The guard round a 900 mm rotor is a hoop of two thin metal skins, and this piece keeps them apart and carries the shear between them, so that a knock doesn't close the 6.5 mm gap to the blades. About the rotor's axis the skins' facing surfaces lie at radii of 456.5 and 468.5 mm, the edge rims leave 80 mm of height between them, and three solid pads, each 7° long and 26 mm high, stand on the lower rim at 57.3° to either side of the outboard direction and opposite it. The skins are welded at 25° to either side of outboard; the guard works outdoors, and twenty are built a year.

The job is to fill 12 mm between two skins at very little mass, and rigid foam bonded to both does that. The skins take the bending and the foam only the shear.

One strip of 12 × 80 mm, about 2.9 m long, makes the hoop with a single joint. Bent cold, its faces would strain by 6/462.5 = 1.3%, so it is bent warm over a form and keeps its curve while the glue cures.

Three notches, 26 mm high, are cut in the lower edge for the pads. They are 7.1° long, which leaves the pads 0.8 mm of play in all. Above each pad the foam runs on unbroken.

The ends butt with 0.3 mm between them in the outboard direction. That is 25°, or some 200 mm, from either skin's weld, so no two joints lie over each other.

CAD program (FreeCAD, mm):

```python
"""Ring core. The rotor's axis is z, and x points outboard; the lower rim ends, and the core begins, at z = 37.5."""

import math
import FreeCAD as App
import Part
from FreeCAD import Vector

APEX, SPOKE_ANGLE = 25, 60  # two spokes end in the pads beside outboard; their lines meet 25 outboard of the rotor's axis
RING_R, RING_WALL, RING_Z, RING_H = 456, 13, 25, 105
RING_SKIN = 0.5
RIM_LEG = 6
SEAM = 0.04
CORE_BUTT = 0
RIM_R = RING_WALL / 2
RING_MID = RING_R + RIM_R
CORE_FROM, CORE_TO = RING_Z + RIM_R + RIM_LEG, RING_Z + RING_H - RIM_R - RIM_LEG
PAD_ANGLE, PAD_PLAY, PAD_H = 7, 0.1, 26  # solid pads in the core
Z = Vector(0, 0, 1)


def polar(r, angle):
    return r * math.cos(math.radians(angle)), r * math.sin(math.radians(angle))


def spoke_crossing(radius):
    """The angle about the rotor's axis at which the spoke on the +y side passes this radius."""
    along = math.sqrt(radius**2 - (APEX * math.sin(math.radians(SPOKE_ANGLE))) ** 2) - APEX * math.cos(math.radians(SPOKE_ANGLE))
    x, y = polar(along, SPOKE_ANGLE)
    return math.degrees(math.atan2(y, x + APEX))


def round_ring(bore_r, outer_r, low, high, middle, arc):
    """A stretch of the ring's wall, arc degrees long about the angle middle."""
    corners = [(bore_r, low), (outer_r, low), (outer_r, high), (bore_r, high), (bore_r, low)]
    profile = Part.Face(Part.makePolygon([Vector(x, 0, z) for x, z in corners]))
    return profile.revolve(Vector(0, 0, 0), Z, arc).rotated(Vector(0, 0, 0), Z, middle - arc / 2)


OUTER_SKIN_R = RING_R + RING_WALL - RING_SKIN
CORE_R = (RING_R + RING_SKIN, OUTER_SKIN_R)
PAD_AT = spoke_crossing(RING_MID)

core = round_ring(*CORE_R, CORE_FROM, CORE_TO, CORE_BUTT + 180, 360 - SEAM)
for angle in (PAD_AT, -PAD_AT, 180):
    core = core.cut(round_ring(RING_R, RING_R + RING_WALL, CORE_FROM, CORE_FROM + PAD_H, angle, PAD_ANGLE + PAD_PLAY))

result = core
Part.show(result)
```
